Between a toy's turning horn and its turning frill sits a part that must stay still, so that neither drags the other, and that holds the frill at two angles 97° apart. Both neighbours share its 2.5 mm pin: the horn's 6.2 mm hub presses one side with 18 N, and 1.4 mm further out is the frill's 7.2 mm knuckle, whose face has a ridge 6.8 mm long across it, 0.45 mm high, 0.4 mm wide at its tip, with 35° flanks. The skull offers a flat pad 5.6 mm wide, 3.83 mm from the pin's axis and parallel to the line midway between the ridge's two positions; the frill slides on from the side away from the pad, and must let go at about 0.07 N m on each of its two knuckles, for 200,000 parts a year.

It cannot be keyed to the pin, because the pin turns with the frill. It stands on the skull instead: a disc 7.2 mm across, like the knuckle, that runs down into a flat foot of the same width, 3.75 mm from the axis. The foot slides on the pad as the spring moves the part. When the frill clicks, 0.07 N m at the pad's edge, 2.8 mm out, is 25 N, which the wide foot takes easily.

The part fills the 1.4 mm between horn and knuckle. The horn's side is plain. The other has two notches, 48.5° either way from the middle, and their flanks match the ridge. Their floors lie 0.1 mm below the ridge's tip, so it seats on both flanks.

Each notch is open at the top, where the frill's ridge slides in at assembly, and ends short of the foot's corners, which stay whole. The hole is 2.8 mm, free on the pin. Acetal, injection moulded, runs dry against both neighbours.

The part in FreeCAD (millimetres):

```python
"""Click washer. It carries on the knuckle's round, and stands on a flat foot of its full width. Its notches are open at the top,
for the frill to slide on, and end short of the foot's corners. Along x from its plain face."""

import math
import FreeCAD as App
import Part
from FreeCAD import Vector

X = Vector(1, 0, 0)
Y = Vector(0, 1, 0)
FRILL_TRAVEL = 97
RAMP = 35
FRILL_PIN = (2.5, 47.4, 3.4, 0.8)
PIN_PLAY = 0.3
RIDGE_HIGH = 0.45
RIDGE_TIP = 0.4
WASHER_DROP = 3.75
KNUCKLE_D, KNUCKLE_X = 7.2, (17.5, 24.2)
HORN_X = 13.1
HORN_HUB_HALF = 3


def slope(angle):
    return math.tan(math.radians(angle))


def prism(outline, axis, start, end):
    """A polygon in the other two coordinates, drawn out along an axis."""
    k = list(axis).index(1)
    points = [Vector(*p[:k], start, *p[k:]) for p in outline]
    face = Part.Face(Part.makePolygon(points + points[:1]))
    return face.extrude(axis * (end - start))


def wedge(tip_x, tip_wide, high, ys):
    """A detent's tooth or notch, which points along x and runs along y. high is negative if it points to -x."""
    tip, root = tip_wide / 2, tip_wide / 2 + abs(high) / slope(RAMP)
    return prism([(tip_x - high, -root), (tip_x, -tip), (tip_x, tip), (tip_x - high, root)], Y, *ys)


def notch(face, deep, tip_wide, ys):
    """The notch in a face at x that a tooth seats in with both flanks, clear of its floor. deep is negative toward -x."""
    clear = math.copysign(0.1, deep)
    return wedge(face + deep + clear, tip_wide - 2 * abs(clear) / slope(RAMP), deep + 2 * clear, ys)


WASHER_X = HORN_X + HORN_HUB_HALF

thick, d, end = KNUCKLE_X[0] - WASHER_X, FRILL_PIN[0] + PIN_PLAY, KNUCKLE_D / 2 + 0.2
r = KNUCKLE_D / 2
left, right = Vector(0, -r, 0), Vector(0, r, 0)
foot_left, foot_right = Vector(0, -r, -WASHER_DROP), Vector(0, r, -WASHER_DROP)
profile = Part.Wire([
    Part.Arc(right, Vector(0, 0, r), left).toShape(),
    Part.LineSegment(left, foot_left).toShape(),
    Part.LineSegment(foot_left, foot_right).toShape(),
    Part.LineSegment(foot_right, right).toShape(),
])
washer = Part.Face(profile).extrude(X * thick)
washer = washer.cut(Part.makeCylinder(d / 2, thick + 2, Vector(-1, 0, 0), X))
for side in (-1, 1):
    groove = notch(thick, -RIDGE_HIGH, RIDGE_TIP, (-side * end, side * 5))
    washer = washer.cut(groove.rotated(Vector(0, 0, 0), X, side * FRILL_TRAVEL / 2))

result = washer.removeSplitter()
Part.show(result)
```
